Front panel between a radiant heater's opening and its top cap, in full view of the user. z is from its lower edge, y back from the head's front corners.

- Height 44 mm, between a bright trim below and a plastic cap above. The cap's lip goes inside the panel.
- The head is 268 mm wide at the corners, with a front arc of 375 mm radius. Its sides go back to y 28, then inwards at 45 degrees.
- The shell overlaps outside, with a hole at z 22, 20 mm along each slant, for a 2.9 mm tapping screw.
- The cap has a tongue in front, 88 mm wide, hanging 9 mm below the seam, corners 11 mm in radius.
- A 3 mm guard rod enters at each side, at y 7, 2.5 mm above the lower edge. The panel must trap it, but slide on from above. Pull: 31 N.
- Warm, off-white, earthed. 100,000 a year.

The colour and the warmth suggest powder-coated steel: DC01, 0.6 mm thick. A die cuts it, draws the collars and bends the legs, and rolls give the front its bow.

One strip makes the front, both sides and the slanted legs, so no joint shows from the front. The legs reach 28 mm along the slants inside the shell. Each has a drawn collar of 2.3 mm bore at z 22, because bare 0.6 mm sheet gives a tapping screw too little thread.

The lower edge has a notch at each side, 3.6 mm wide and 4.3 mm deep. It slides down over the 3 mm rod and shuts it in. A pull of 31 N on 3 x 0.6 mm of edge is 17 MPa, far below what the steel bears.

At the top a recess 89 mm wide and 9.5 mm deep, with 11.5 mm corners, leaves the cap's tongue 0.5 mm of room all round for paint and moulding scatter.

CAD program (CadQuery, mm):

```python
"""Upper panel."""

from itertools import pairwise
from math import acos, cos, radians, sin, tan
import cadquery as cq

SIDES = (-1, 1)
COLLAR_H, SHEET_PILOT = {0.5: 0.6, 0.6: 0.7, 2: 1.3}, 2.3  # drawn collars by the thickness of the sheet, and their bore for an ST2.9 screw
HALF = 134
BOW_R = 375
BOW_ANGLE = 19.5
KNEE_Y = 28
LEG = 28
LEG_SCREW = 20
SHEET = 0.6
UPPER_SEAM = 522
GUARD_HIGH = 478
PANEL_CORNER = 4
PANEL_SCREW = 22
TONGUE_W = 88
TONGUE_DROP = 9
TONGUE_R = 11
ROD_D = 3
ROD_Y = 7
HOOK_OUT = 2.5


def outline(points):
    """A closed line; a point's third number is the radius of its corner."""
    line = cq.Workplane("XY").moveTo(*points[0][:2])
    for before, point, after in zip(points, points[1:], points[2:] + points[:1]):
        if len(point) == 2:
            line = line.lineTo(*point)
            continue
        corner, r = cq.Vector(point[:2]), point[2]
        back = (cq.Vector(before[:2]) - corner).normalized()
        ahead = (cq.Vector(after[:2]) - corner).normalized()
        half_turn = acos(-back.dot(ahead)) / 2
        start = corner + back * (r * tan(half_turn))
        middle = corner + (back + ahead).normalized() * (r / cos(half_turn) - r)
        end = corner + ahead * (r * tan(half_turn))
        line = line.lineTo(start.x, start.y).threePointArc(middle.toTuple()[:2], end.toTuple()[:2])
    return line.close()


def inset(points, depth):
    """The same line, moved to its left; radii stay concentric."""
    ways = [(cq.Vector(b[:2]) - cq.Vector(a[:2])).normalized() for a, b in pairwise(points)]
    moved = []
    for point, before, after in zip(points, ways[:1] + ways, ways + ways[-1:]):
        shift = cq.Vector(0, 0, 1).cross(before + after) * (depth / (1 + before.dot(after)))
        turn = 1 if before.cross(after).z > 0 else -1
        moved.append((point[0] + shift.x, point[1] + shift.y, *(max(r - turn * depth, 0.5) for r in point[2:])))
    return moved


def strip(points, thickness):
    """The section of a sheet that lies to the left of a line."""
    return outline(points + inset(points, thickness)[::-1])


def mirrored(points):
    return [(-p[0], *p[1:]) for p in points[::-1]]


def collared(part, places, size, thickness):
    """Sheet with drawn collars. The places lie on the face where the screws go in."""
    for place in places:
        collar = (
            cq.Workplane(place)
            .workplane(offset=-thickness / 2)
            .circle((size + thickness) / 2)
            .extrude(-(thickness / 2 + COLLAR_H[thickness]))
        )
        bore = cq.Workplane(place).circle(size / 2).extrude(thickness + COLLAR_H[thickness], both=True)
        part = part.union(collar).cut(bore)
    return part


APEX_Y = -HALF * tan(radians(BOW_ANGLE))
KNEE = (HALF, KNEE_Y, 3)


def on_slant(distance):
    return HALF - distance * cos(radians(45)), KNEE_Y + distance * sin(radians(45))


def front_line(corner):
    half = [(HALF, 0, corner), KNEE]
    return [*mirrored(half), (0, APEX_Y, BOW_R), *half]


def on_legs(height):
    """On the outside of the slanted legs; x points up."""
    x, y = on_slant(LEG_SCREW)
    return [cq.Plane(origin=(side * x, y, height), xDir=(0, 0, 1), normal=(side, 1, 0)) for side in SIDES]


def band(height, thickness, corner, screw):
    """A bowed front. Its legs are screwed inside the shell"""
    end = [on_slant(LEG)]
    front = strip(mirrored(end) + front_line(corner) + end, thickness).extrude(height)
    return collared(front, on_legs(screw), SHEET_PILOT, thickness)


def make_panel(height):
    # notches that hold the guard's hooks
    notches = (
        cq.Workplane("YZ")
        .center(ROD_Y, 0)
        .slot2D(2 * HOOK_OUT + ROD_D + 0.6, ROD_D + 0.6, 90)
        .extrude(HALF, both=True)
    )
    return band(height, SHEET, PANEL_CORNER, PANEL_SCREW).cut(notches)


tongue = (
    cq.Workplane("XZ")
    .center(0, UPPER_SEAM - GUARD_HIGH - TONGUE_DROP - 0.5 + 30 / 2)
    .rect(TONGUE_W + 1, 30)
    .extrude(40)
    .edges("|Y")
    .fillet(TONGUE_R + 0.5)
)

result = make_panel(UPPER_SEAM - GUARD_HIGH).cut(tongue)
```
